A small unmanned aircraft needs a cross frame behind its wing joint, to pass wing loads into a thin plastic shell and hold up an equipment tray. Measured from the centreline and from the ground, the shell here is a rounded rectangle 157 mm wide, from 33 to 195 mm high, with corner radii of 23 mm above and 17 mm below and a 0.9 mm wall; between the corners its sides bow outward by about 3.5 mm, and its back and belly by about 5 mm. A tray 116 mm wide and 2 mm thick, underside at 140 mm, is already in place when the frame is slid on from behind. Two upright cheeks 3 mm thick, inner faces 63 mm out, end here in tabs from 120 to 140 mm high, each bringing up to 90 N vertically; a strip 20 x 0.8 mm runs along the belly seam, a hatch sill under the back reaches 59 mm out, and leads pass below the tray. We need 100 a year.

The frame is flat and everything that meets it is a tab, a slot or an edge, so it is laser-cut from 3 mm plywood and bonded to the shell. A ring 10 mm wide follows the shell and leaves the middle open for leads.

A bar 12 mm deep carries the tray. The opening above it is 116.2 mm wide, so the frame slides over the tray from behind.

Beside the tray the ring is filled out to take the cheeks' slots, 3.2 x 20.2 mm, with at least 10 mm of wood outside them. At 90 N a tab's edge presses with 90 / (3 x 3) = 10 MPa, before the adhesive helps.

Above 152 mm the frame is open over 134 mm, which clears the sill by 8 mm a side and lets equipment in from above. A shallow notch at the bottom passes the seam strip.

The part in CadQuery (millimetres):

```python
"""Wing frame, lying flat: X runs to the right from the centreline, Y up from the ground and Z aft.

The functions below call these y, z and x.
"""

import math
import cadquery as cq

SHELL = 0.9
PLY, WEB = 3, 2  # thickness of the frame and the cheeks; of the tray
GLUE = 0.12
PLAY = 0.2  # by which a slot or opening is wider than what it takes, both sides together
FAR = 2000  # beyond everything
FUSELAGE = [
    (57, 28, 69, 125, 26, 26), (68, 42, 50, 137, 36, 36), (90, 55, 40, 152, 36, 36), (140, 66, 30, 172, 32, 30),
    (200, 75, 23, 188, 28, 24), (270, 82, 17, 198, 26, 20), (350, 85, 15, 202, 24, 18), (450, 85, 19, 202, 24, 18),
    (600, 79, 32, 196, 23, 17), (750, 66, 52, 186, 21, 15), (900, 50, 75, 174, 17, 13), (1105, 25, 110, 159, 10, 8),
    (1275, 6, 138, 148, 3, 3),
]
CROWN_ANGLE, SIDE_ANGLE = 10, 7  # swept by the section's shallow arcs
STRIP_W, STRIP_T = 20, 0.8  # behind the seams of belly and tail cone
FRAME_X = (130, 270, 385, 610, 790)
FRAME_RING = 10
FRAME_GAP_Y = 67
TAB_W = 20
TRAY_Z = 140
TRAY_W = 116
BAR_H = 12
CHEEK_Y = 63
CHEEK_Z = 114
TRAY_TOP = TRAY_Z + WEB


def patch(xs, ys):
    """A rectangular plate between the given limits, as thick as the frame."""
    return (
        cq.Workplane("XY")
        .center(sum(xs) / 2, sum(ys) / 2)
        .rect(abs(xs[1] - xs[0]), abs(ys[1] - ys[0]))
        .extrude(PLY)
    )


def about(middle, size):
    return middle - size / 2, middle + size / 2


ALL = (-FAR, FAR)


def fuselage_row(x, inset=0):
    """Half width, belly, back and corner radii at x, on curves that pass through the rows and never overshoot them."""
    rates = [[(v - u) / (b[0] - a[0]) for u, v in zip(a[1:], b[1:])] for a, b in zip(FUSELAGE, FUSELAGE[1:])]
    slopes = [rates[0], *([2 * p * q / (p + q) if p * q > 0 else 0 for p, q in zip(a, b)] for a, b in zip(rates, rates[1:])), rates[-1]]
    k = sum(row[0] <= x for row in FUSELAGE[1:-1])
    step = FUSELAGE[k + 1][0] - FUSELAGE[k][0]
    t = (x - FUSELAGE[k][0]) / step
    cubics = [(a, p, 3 * r - 2 * p - q, p + q - 2 * r) for a, r, p, q in zip(FUSELAGE[k][1:], rates[k], slopes[k], slopes[k + 1])]
    half, belly, back, upper, lower = (a + step * t * (p + t * (b + t * c)) for a, p, b, c in cubics)
    side, floor, roof = (inset * math.hypot(1, p + t * (2 * b + 3 * t * c)) for _, p, b, c in cubics[:3])
    return half - side, belly + floor, back - roof, upper - (side + roof) / 2, lower - (side + floor) / 2


def polar(radius, angle):
    return complex(radius * math.cos(angle), radius * math.sin(angle))


def quadrant(half, high, corner):
    """The points of three tangent arcs from the side to the crown."""
    c, s = math.radians(CROWN_ANGLE), math.radians(SIDE_ANGLE)
    wide, tall = half - corner, high - corner
    det = math.sin(c) * math.sin(s) - (1 - math.cos(c)) * (1 - math.cos(s))
    flank = corner + (tall * math.sin(c) - wide * (1 - math.cos(c))) / det
    centre = half - flank + polar(flank - corner, s)
    points = [half - flank + polar(flank, a) for a in (0, s / 2, s)]
    return points + [centre + polar(corner, a) for a in ((s + math.pi / 2 - c) / 2, math.pi / 2 - c)]


def fuselage_points(x, inset=0):
    """The section at x as (y, z): ends and middles of its ten arcs in turn."""
    half, belly, back, upper, lower = fuselage_row(x, inset)
    high = (back - belly) / 2
    right = [p.conjugate() for p in quadrant(half, high, lower)[:0:-1]] + quadrant(half, high, upper)
    return [(p.real, p.imag + belly + high) for p in (*right, 1j * high, *(-p.conjugate() for p in right[::-1]), -1j * high, right[0])]


BELOW = (2, 72)


def frame_outline(x, more=0):
    """A plate with the smaller of the sections at a frame's two faces."""
    points = fuselage_points(x + PLY * (x > FUSELAGE[6][0]), SHELL + GLUE + more)
    outline = cq.Workplane("XY").moveTo(*points[0])
    for middle, end in zip(points[1::2], points[2::2]):
        outline = outline.threePointArc(middle, end)
    return outline.close().extrude(PLY)


CHEEK_TAB_Z = about(TRAY_Z - TAB_W / 2, TAB_W)


def frame(x):
    """A ring, with a bar under the electronics tray, slots for the cheeks and a notch for the seam strip."""
    opening = frame_outline(x, FRAME_RING).cut(patch(ALL, (TRAY_Z - BAR_H, TRAY_TOP)))
    for side in (-1, 1):
        opening = opening.cut(patch((side * (TRAY_W + PLAY) / 2, side * FAR), (CHEEK_Z - 4, FAR)))

    notch = patch(about(0, STRIP_W + PLAY), BELOW).cut(frame_outline(x, STRIP_T + GLUE))

    ring = frame_outline(x).cut(opening)
    ring = ring.cut(patch(about(0, 2 * FRAME_GAP_Y), (TRAY_TOP + 10, FAR)))
    for side in (-1, 1):
        ring = ring.cut(patch(about(side * (CHEEK_Y + PLY / 2), PLY + PLAY), about(sum(CHEEK_TAB_Z) / 2, TAB_W + PLAY)))
    return ring.cut(notch)


result = frame(FRAME_X[3]).cut(patch(about(0, TRAY_W + PLAY), (TRAY_Z, TRAY_TOP + 1)))
```
